On top of a toy car's turning mast sits a small radar dish. This part joins the two, and also protects the motor when a child holds the dish.

- Mast: plain 2 mm steel rod, ends chamfered 0.3 mm, standing 7.45 mm out of the gear below it. It turns at 81 rpm.
- Grip: must slip on the mast at 20 to 40 N mm. The motor stalls at about 110.
- Dish: a wooden lug 3 mm thick, clamped to the part's side by an ST2.2 screw that cuts its own thread here, over up to 4.5 mm. The dish tilts about this screw.
- Tilt axis: level, 2 to 3 mm above the mast's top. The dish's ribs pass 4.5 mm above the axis.
- Load: 40 N straight down from a thumb.
- Pushed on by hand; 20,000 a year.

The part has to slip repeatedly on steel without cracking and also take a self-cut thread. HDPE is tough and slippery enough for both, and it moulds cheaply.

A cross eye, 5 mm across and 5 mm long, gives the lug a flat face to clamp on. Its 1.7 mm hole takes the screw's thread. A stem 4.7 mm across hangs 7.5 mm below the axis.

The stem's bore is 5.3 mm deep. Most of it is a 2.05 mm guide that keeps the dish upright. Only the last 1.5 mm narrows to 1.9 mm, and the mast's chamfer leaves 1.2 mm of that to grip. This short land is the clutch, expected to slip near 30 N mm; the moulded size needs a trial.

The thumb's load goes from the bore's end into the mast. There 1.35 mm of plastic remains under the screw hole, and a slight dent is possible.

CAD program (OpenSCAD, mm):

```openscad
// Dish fitting. The eye for the dish's screw lies along x; the stem hangs down on the mast.

$fn = 96;

SHAFT_CHAMFER = 0.3;
GUIDE_BORE = 2.05;
SOFT_BORE = 1.9;  // the land in HDPE and PP
BORE_CHAMFER = 0.3;
PILOT_HOLE = 1.7;
FITTING_D = 5;
FITTING_STEM_D = 4.7;
FITTING_L = 7.5;
FITTING_BORE_L = 5.3;
SLIP_LAND_L = 1.2;  // the fitting is the radar's clutch: it slips on the mast at about 30 N mm, where 110 would stall the motor
DRAFT = 0.6;
eps = 0.01;

// The bore for a 2 mm shaft, which enters at start: a lead-in, the guide, and at the far end the land that grips.
module press_bore(start, end, land_d, land_l, mouth = BORE_CHAMFER) {
    guide = GUIDE_BORE / 2;
    land = land_d / 2;
    grip = end - land_l;
    rotate_extrude()
        polygon([
            [0, start - eps],
            [guide + mouth, start - eps],
            [guide + mouth, start],
            [guide, start + mouth],
            [guide, grip - BORE_CHAMFER],
            [land, grip],
            [land, end],
            [0, end]
        ]);
}

module fitting() {
    difference() {
        union() {
            rotate([0, 90, 0])
                cylinder(d = FITTING_D, h = FITTING_D, center = true);
            translate([0, 0, -FITTING_L])
                cylinder(r1 = FITTING_STEM_D / 2 - FITTING_L * tan(DRAFT), r2 = FITTING_STEM_D / 2, h = FITTING_L);
        }
        rotate([0, 90, 0])
            cylinder(d = PILOT_HOLE, h = FITTING_D + 2 * eps, center = true);
        press_bore(-FITTING_L, FITTING_BORE_L - FITTING_L, SOFT_BORE, SLIP_LAND_L + SHAFT_CHAMFER);
    }
}

fitting();
```
